Metal swarf can enter a 230 V heater through the vents in its two flanks, and a guard behind each must keep it from the live boards while air still passes; that makes 8,000 a year, at up to 40 °C. The guard stands upright 13.5 mm inside the flank, and from its middle at the housing's mid-height the vents reach 13.5 mm up and down, 48 mm to the rear and 38 mm to the front. Two ribs below, 46 mm apart and 1.7 mm thick, have notches 1.15 mm wide with floors 19 mm down, the notches of two ribs above end 19.15 mm up, a wall 50 mm to the rear has a groove 1.6 mm deep, and the nearest board lies 29 mm down with its edge 4 mm further inside.

A flat sheet across the way in is enough: air goes over and under it, while swarf strikes it and drops outside the board's edge. I cut it from 1 mm flame-retardant polycarbonate, which insulates and fits the 1.15 mm notches. A steel-rule die suits a flat outline at 8,000 a year.

It is 102 mm long, so it covers the vents at both ends and its rear edge enters the wall's groove by about 1 mm. No straight gap is left there. It rises 19 mm above mid-height, just short of the upper notches' ends, and hangs 24 mm below, because the live boards lie beneath.

Two slits, 3 mm wide and 5 mm high, let the lower edge pass the ribs. Their ends rest on the notch floors, and the 44 mm tongue between them fits between the ribs, which stops the guard sliding lengthwise. The outline is symmetrical, so one blank serves both flanks.

The part in build123d (millimetres):

```python
"""Vent guard."""

import math
from functools import cache
from build123d import *

FLANK_R = 390
RIB_T = 2
GUARD_RIB_ANGLES = (14, 21)
GUARD_L, GUARD_T, GUARD_BEHIND = 102, 1, 13.5  # keeps swarf and wire that pass the vents from the live boards
GUARD_H, GUARD_SKIRT, GUARD_SLIT = 19, 24, 3


def tan(angle):
    return math.tan(math.radians(angle))


@cache
def make_vent_guard():
    """Drawn lying flat: y is up from the housing's mid-height, z points out to the flank, and z = 0 is the face 13.5 mm inside it.
    The air passes above and below it. The tongue between its slits fits between two ribs."""
    tongue = 2 * (FLANK_R - GUARD_BEHIND) * tan((GUARD_RIB_ANGLES[1] - GUARD_RIB_ANGLES[0]) / 2) - RIB_T
    with BuildPart() as guard:
        with BuildSketch() as outline:
            with Locations((0, -GUARD_SKIRT)):
                Rectangle(GUARD_L, GUARD_SKIRT + GUARD_H, align=(Align.CENTER, Align.MIN))
                with GridLocations(tongue + GUARD_SLIT, 0, 2, 1):
                    Rectangle(GUARD_SLIT, 2 * (GUARD_SKIRT - GUARD_H), mode=Mode.SUBTRACT)
            fillet(outline.vertices(), GUARD_T / 2)
        extrude(amount=GUARD_T)
    return guard.part


result = make_vent_guard()
```
